- Guides the push rod of a wastegate actuator where it leaves the can.
- The rod is 6 mm steel. It slides 12 mm and must be free to lean 3 degrees each way, since its far end follows a lever.
- Datum: the can's floor, inside, on the axis. The floor has a 17 mm hole.
- A fixed cage surrounds the bearing: 25 mm inside diameter, its roof 6.6 mm above the floor, with a 14 mm hole.
- An O-ring of 20 mm bore and 3 mm cord fills the space between bearing and cage, and lets the bearing give sideways.
- The can's air must get in and out here at every stroke, preferably not along the sliding face.
- No lubrication; 160 °C, with spray and dust outside.
- Quantity: 50,000 a year.

Dry sliding at 160 °C points to PPS. I take PPS-GF40 in a sliding grade with PTFE, injection moulded.

A long bore would jam a leaning rod. The bore is 6.25 mm on a land of only 3 mm, which allows 4.4 degrees, and it flares to 6.8 mm at both ends.

The flange is 24 mm across, so the bearing can shift 0.5 mm each way in its cage. The O-ring sits on a 20.2 mm collar above the flange. That leaves 2.4 mm for its 3 mm cord, a squeeze of one fifth, enough to centre the bearing and still let it give. The total height of 6 mm leaves 0.6 mm under the roof.

Between collar and hub the body is hollow, which keeps the walls near 2 mm. Six 1.6 mm holes in that hollow give 12 mm² for the air. The play round the rod alone would give 2.4 mm², and would draw dust across the land. Collar and hub have half a degree of draft.

The model, in CadQuery:

```python
"""Rod bearing."""

import math

import cadquery as cq

SHEET = 1  # the can's sheet; here it only sets the fillets' radius
CRISP = SHEET / 2
BEARING_D, BEARING_H, BEARING_WALL, HUB_D, DRAFT = 24, 6, 1.8, 11, 0.5
LAND_D, LAND_H, MOUTH_D = 6.25, 3, 6.8
VENTS, VENT_D = 6, 1.6  # the can breathes here, away from the sliding face
ORING_SEAT = 20.2

flare = (BEARING_H - LAND_H) / 2
lean = (BEARING_H - BEARING_WALL) * math.tan(math.radians(DRAFT))

bearing = (
    cq.Workplane("XZ")
    .polyline([
        (MOUTH_D / 2, 0),
        (BEARING_D / 2, 0),
        (BEARING_D / 2, BEARING_WALL),
        # the O-ring's seat, and the hub
        (ORING_SEAT / 2, BEARING_WALL),
        (ORING_SEAT / 2 - lean, BEARING_H),
        (ORING_SEAT / 2 - BEARING_WALL + lean, BEARING_H),
        (ORING_SEAT / 2 - BEARING_WALL, BEARING_WALL),
        (HUB_D / 2, BEARING_WALL),
        (HUB_D / 2 - lean, BEARING_H),
        # the bore flares both ways from its land
        (MOUTH_D / 2, BEARING_H),
        (LAND_D / 2, BEARING_H - flare),
        (LAND_D / 2, flare),
    ])
    .close()
    .revolve(360, (0, 0, 0), (0, 1, 0))
)

# the feet of the seat and the hub
bearing = (
    bearing.edges("%CIRCLE")
    .filter(lambda e: abs(e.Center().z - BEARING_WALL) < 0.01 and e.radius() < ORING_SEAT / 2 + 0.01)
    .fillet(CRISP)
)

vents = (
    cq.Workplane("XY")
    .polarArray((HUB_D + ORING_SEAT) / 4 - BEARING_WALL / 2, 0, 360, VENTS)
    .circle(VENT_D / 2)
    .extrude(BEARING_H)
)

result = bearing.cut(vents)
```
